- Closes the end of a robot wrist's trunnion, holds a tapered roller bearing in place and carries the shaft seal behind it.
- Datum: shaft axis and the trunnion's end face.
- Bearing bore in the trunnion: Ø54.98. A 0.5 mm shim lies on the bearing's outer ring, its face 2 mm below the datum.
- Seal: 35 × 47 × 7 mm, pressed in, concentric with the shaft.
- Threads in the end face: six M3 on a Ø62.5 circle.
- During assembly the finished trunnion end, this part and its screw heads included, slides through a bearing of Ø70 bore.
- Thrust: about 1 kN outward. Grease inside at up to 0.2 bar; the joint with the trunnion's end face is bedded in liquid sealant.
- 60 a year.

The Ø70 bearing sets the outside: I make it 69.5 mm. It also explains the small screws. M3 button heads reach Ø68.2, while M4 heads would reach Ø70.1 and jam. Six M3 share 1 kN at about 33 N/mm².

A spigot of Ø54.93, 2 mm long, centres the part in the bearing bore and presses on the shim. The flange is 5 mm thick. Together they give 7 mm, exactly the seal's width, so the Ø47 bore runs straight through.

Spigot and seal bore must be concentric, or the lip would run off centre. Both are turned in one chucking, from C45 tube. Small chamfers lead the seal and the spigot in. Only 1.8 mm of metal remains outside each Ø3.4 hole, which is why I prefer C45 to a softer steel.

The model, in FreeCAD:

```python
"""Sleeve retainer."""

import math
import FreeCAD as App
import Part
from FreeCAD import Vector

CLEAR = {3: 3.4, 4: 4.5, 5: 5.5, 6: 6.6, 8: 9, 10: 11, 12: 13.5, 16: 17.5, 20: 22, 24: 26}  # ISO 273 medium
PLAY = 0.05
SEAT_FIT = 0.02
SHAFT_LEAD_IN = 0.3
RETAINER_T = 5
RETAINER_SPIGOT = 2
SEALS = {"Side": (20, 35, 7), "Sleeve": (35, 47, 7), "Cross": (20, 26, 4), "Nose": (20, 42, 7), "Tube": (40, 62, 7), "Spacer": (24, 32, 4)}  # shaft, bore, width
TAPERED = {"32004": (20, 42, 15), "32907": (35, 55, 14)}
BEARINGS = {"6004": (20, 42, 12), "6804": (20, 32, 7), "6008": (40, 68, 15), "6914": (70, 100, 16), **TAPERED}


def circle(pcd, count, start=0):
    """Points of a bolt circle."""
    return [polar(pcd / 2, start + 360 * k / count) for k in range(count)]


def polar(r, angle, z=0):
    return Vector(r * math.cos(math.radians(angle)), r * math.sin(math.radians(angle)), z)


TRUNNION_HOLES = circle(62.5, 6)


def seat(bearing):
    return round(BEARINGS[bearing][1] - SEAT_FIT, 2)


d = BEARINGS["6914"][0] - 0.5
bearing = "32907"
seal = "Sleeve"
holes = TRUNNION_HOLES
m = 3

spigot, bore, c = seat(bearing) - PLAY, SEALS[seal][1], SHAFT_LEAD_IN

cap = Part.makeCylinder(d / 2, RETAINER_T)
cap = cap.multiFuse([
    Part.makeCylinder(spigot / 2, RETAINER_SPIGOT - c, Vector(0, 0, c - RETAINER_SPIGOT)),
    Part.makeCone(spigot / 2 - c, spigot / 2, c, Vector(0, 0, -RETAINER_SPIGOT)),
]).removeSplitter()

cap = cap.cut(Part.makeCylinder(bore / 2, RETAINER_SPIGOT + RETAINER_T, Vector(0, 0, -RETAINER_SPIGOT)))
cap = cap.cut(Part.makeCone(bore / 2, bore / 2 + c, 2 * c, Vector(0, 0, RETAINER_T - 2 * c)))

for p in holes:
    cap = cap.cut(Part.makeCylinder(CLEAR[m] / 2, RETAINER_T, p))

result = cap.removeSplitter()
Part.show(result)
```
